Two shut-off valves keep air in a robot's tool while it is parked. This part houses them on the side of the tool plate.

Datum: the plate's flat side (x = 0, outward), its middle (y = 0) and its lower face (z = 0, up).

- Valve axes: vertical, at x = 12.5, y = ±11.5.
- Valve seats screw in from below: M14×1, ending at z = 7, with a 12 × 1.5 mm O-ring on a 12.4 mm neck.
- Caps close the top: M18×1, 9 mm long including a 21.8 × 2.5 mm head, with a 16 × 1.5 mm O-ring on a 16.4 mm neck.
- From z = 7 to the caps' spring seats, 2 mm inside their ends, 16 mm is needed.
- Each valve feeds an R3/8 fitting facing outward, needing 11.4 mm of full thread.
- Plate: M4 threads at y = ±24, z = 7; 4 mm dowels at y = ±24, z = 22, standing out 6 mm.
- Nothing below z = 0; 40 mm of height.
- 7 bar; 190 N upward from the coupling.
- Splash; 400 a year.

Sealed threads in three directions suit a block milled from 6061-T6 billet and left bare.

The valve stack sets the height: 7 mm of seat, 16 mm to the spring seat and 7 mm of cap make 30 mm. The length follows from the port. The cap's thread reaches x = 21.5, 1.9 mm of wall follows, and the port is drilled 17.6 mm deep, which makes 41 mm. An 8 mm hole, set 2.5 mm below the port's axis, joins port and chamber.

The cap's hole is tapped 11.3 mm deep, so its head seats before its thread meets the tap's run-out. O-ring recesses leave 1.2 mm for the 1.5 mm cord.

At 58 mm wide the block holds an M4 screw and a dowel on each side of the chambers. The dowels take the upward push, and their holes are reamed 4.05 mm to slip on.

The part in OpenSCAD (millimetres):

```openscad
// Air block.

$fn = 96;

CLEARANCE = 4.5;  // M4
COUNTERBORE = 7.5;
TAP_LEAD = 3;  // pitches at a tap's tip that cut no full thread
PIPE_D = 16.66;
PIPE_DRILL = 15;
// behind the tap's lead lies the 11.4 of full thread that the longest R3/8 needs
PIPE_THREAD = 15.5;
PIPE_DRILLED = 17.6;
LEAD = 0.3;  // lead-in of the O-ring recesses and dowel holes
EDGE = 0.5;  // lead-in of the ports, and broken edges
GLAND_DEPTH = 1.2;
GLAND_W = 2.2;
// a reamed hole is drilled smaller and deeper
REAM_STOCK = 0.2;
REAM_PAST = 0.6;
PIN_D = 4;
PIN_ROOM = 7;
DOWEL_SLIP = 0.05;
AIR_L = 41;
AIR_W = 58;
AIR_H = 30;
VALVE_X = 12.5;
VALVE_Y = [11.5, -11.5];
OUTLET_Z = 16.5;
AIR_SINK = 4.5;
AIR_SCREWS = [[-24, 7], [24, 7]];
AIR_PINS = [[-24, 22], [24, 22]];
FINE_PITCH = 1;
THREAD_TIP = 0.7;
CAP_D = 22;
CAP_T = 2.5;
CAP_M = 18;
CAP_L = 9;
INSERT_M = 14;
SEAT_Z = 7;
OUTLET_D = 8;
OUTLET_DROP = 2.5;
// thread reliefs, which carry the O-rings
CAP_NECK = CAP_M - 1.6;
INSERT_NECK = INSERT_M - 1.6;
CAP_TAPPED = CAP_L - THREAD_TIP + TAP_LEAD * FINE_PITCH;
EPS = 0.01;

// A place whose z axis looks along +x or -x.
module facing(way, x, y = 0, z = 0) {
    translate([x, y, z]) rotate([0, way * 90, 0]) children();
}

// A place whose z axis looks down.
module under(x, y, z = 0) {
    translate([x, y, z]) rotate([180, 0, 0]) children();
}

// Holes start at the origin and go down along -z.
module hole(d, depth) {
    translate([0, 0, -depth]) cylinder(h = depth + EPS, d = d);
}

module led_hole(d, depth, lead = LEAD) {
    hole(d, depth);
    translate([0, 0, -lead])
        cylinder(h = lead + EPS, r1 = d / 2, r2 = d / 2 + lead + EPS);
}

module reamed_hole(d, depth, fit = 0) {
    led_hole(d + fit, depth);
    hole(d - REAM_STOCK, depth + REAM_PAST);
}

module pipe_port() {
    led_hole(PIPE_D, PIPE_THREAD, EDGE);
    hole(PIPE_DRILL, PIPE_DRILLED);
}

module outline() {
    translate([AIR_L / 2, 0]) hull() {
        square([AIR_L - 2 * EDGE, AIR_W], center = true);
        square([AIR_L, AIR_W - 2 * EDGE], center = true);
    }
}

module body() {
    hull() {
        linear_extrude(AIR_H) offset(delta = -EDGE) outline();
        translate([0, 0, EDGE]) linear_extrude(AIR_H - 2 * EDGE) outline();
    }
}

difference() {
    body();

    for (y = VALVE_Y) {
        // valve chambers
        translate([VALVE_X, y, AIR_H]) {
            hole(CAP_D, CAP_T);
            hole(CAP_M, CAP_TAPPED);
            hole(CAP_M - FINE_PITCH, AIR_H - SEAT_Z);
            hole(INSERT_M, AIR_H + EPS);
        }
        translate([VALVE_X, y, AIR_H - CAP_T])
            led_hole(CAP_NECK + 2 * GLAND_DEPTH, GLAND_W);
        under(VALVE_X, y)
            led_hole(INSERT_NECK + 2 * GLAND_DEPTH, GLAND_W);

        // outlets
        facing(1, AIR_L, y, OUTLET_Z)
            pipe_port();
        facing(1, AIR_L, y, OUTLET_Z - OUTLET_DROP)
            hole(OUTLET_D, AIR_L - VALVE_X);
    }

    // fastening
    for (at = AIR_SCREWS)
        facing(1, AIR_L, at[0], at[1]) {
            hole(CLEARANCE, AIR_L + EPS);
            hole(COUNTERBORE, AIR_SINK);
        }
    for (at = AIR_PINS)
        facing(-1, 0, at[0], at[1])
            reamed_hole(PIN_D, PIN_ROOM, DOWEL_SLIP);
}
```
